A parcel box hangs between the two legs of a drone, and one crosspiece carries it. The datum is the crosspiece's centre, with x across the aircraft and z up.

The box's roof lies at z = −12.5 mm and is held by M5 bolts at x = ±65. At each end a clamp grips the leg, which leans inward by 20° toward the top. From each clamp a split tongue points inboard, 16.6 mm wide and 15 mm high, centred near x = ±148, z = −1.4. Its two halves need 0.4 mm in all to spring open when the clamp is slackened. Each tongue has 3.4 mm cross holes at (±145.6, 1.7) and (±148.1, −5.2).

The clamp's body begins at x = ±153.7 at mid height and leans with the leg. Box and parcel weigh 58 N; a hard landing triples that. Outdoors, 200 a year.

The tongues want something hollow to enter, and the load is bending, so a rectangular tube answers both. I saw it from 20 × 25 × 1.5 mm aluminium 6061-T6 and powder-coat it.

Inside it is 17 mm wide, which leaves the 16.6 mm tongue its 0.4 mm. Powder, some 0.07 mm on each inner wall, would take a third of that, so I plug both ends 15 mm deep before coating; the tongues reach in about 12 mm. The ends are cut at 20° to follow the clamps; at mid height the bar is 306.5 mm long.

In a hard landing each box bolt pulls 87 N, 82 mm from the tongue: 7.1 N m. With the bolt holes taken off, the section modulus is about 650 mm³, so the stress is 11 MPa.

Tightening an M5 bolt across a thin tube would crush it. The hole is therefore 8.2 mm in the top wall and 5.5 mm in the bottom, so that a spacer drops in, stands on the bottom wall and takes the clamping. Two 3.4 mm cross holes at each end match the tongue.

CAD program (CadQuery, mm):

```python
"""Carrier bar."""

import math
import cadquery as cq

CLEAR = {2: 2.4, 2.5: 2.9, 3: 3.4, 4: 4.5, 5: 5.5}
SKID_X = 232
SKID_Z = 18
SPLAY = 20
CLAMP_AT = 183
CLAMP_INNER_SCREW_AT = (-24, 3.7)
BAR_W, BAR_H, BAR_WALL, BAR_END, BOX_BOLT_X, CRUSH_D = 20, 25, 1.5, -17, 65, 8
BOX_H = 134
BOX_Z = 37
BOX_TOP = BOX_Z + BOX_H


def pair(x, y):
    return [(x, y), (-x, y)]


def mirrored(half):
    return [*half, *((-x, y) for x, y in reversed(half))]


def clamp_point(x, z):
    """Position of a point given in the clamp's leaning frame."""
    return (CLAMP_FRAME * cq.Location((x, 0, z))).toTuple()[0]


LEG_FRAME = cq.Location((SKID_X, 0, SKID_Z), (0, -SPLAY, 0))
CLAMP_FRAME = LEG_FRAME * cq.Location((0, 0, CLAMP_AT))
BAR_Z = BOX_TOP + BAR_H / 2
SCREW_X, SCREW_Z = CLAMP_INNER_SCREW_AT
BAR_BOLTS = [
    point
    for x, _, z in (clamp_point(SCREW_X, SCREW_Z), clamp_point(SCREW_X, -SCREW_Z))
    for point in pair(x, z - BAR_Z)
]
CUT_X, _, CUT_Z = clamp_point(BAR_END - 0.4, 0)
BAR_HALF = CUT_X + (CUT_Z - BAR_Z) * math.tan(math.radians(SPLAY))

lean = BAR_H / 2 * math.tan(math.radians(SPLAY))

bar = (
    cq.Workplane("XZ")
    .polyline(mirrored([(BAR_HALF + lean, -BAR_H / 2), (BAR_HALF - lean, BAR_H / 2)]))
    .close()
    .extrude(BAR_W / 2, both=True)
)
bore = cq.Workplane("XY").box(400, BAR_W - 2 * BAR_WALL, BAR_H - 2 * BAR_WALL)
clamp_holes = (
    cq.Workplane("XZ")
    .pushPoints(BAR_BOLTS)
    .circle(CLEAR[3] / 2)
    .extrude(BAR_W, both=True)
)
box_holes = (
    cq.Workplane("XY")
    .pushPoints(pair(BOX_BOLT_X, 0))
    .circle(CLEAR[5] / 2)
    .extrude(-BAR_H)
)
crush_holes = (
    cq.Workplane("XY")
    .pushPoints(pair(BOX_BOLT_X, 0))
    .circle((CRUSH_D + 0.2) / 2)
    .extrude(BAR_H)
)

result = bar.cut(bore).cut(clamp_holes).cut(box_holes).cut(crush_holes)
```
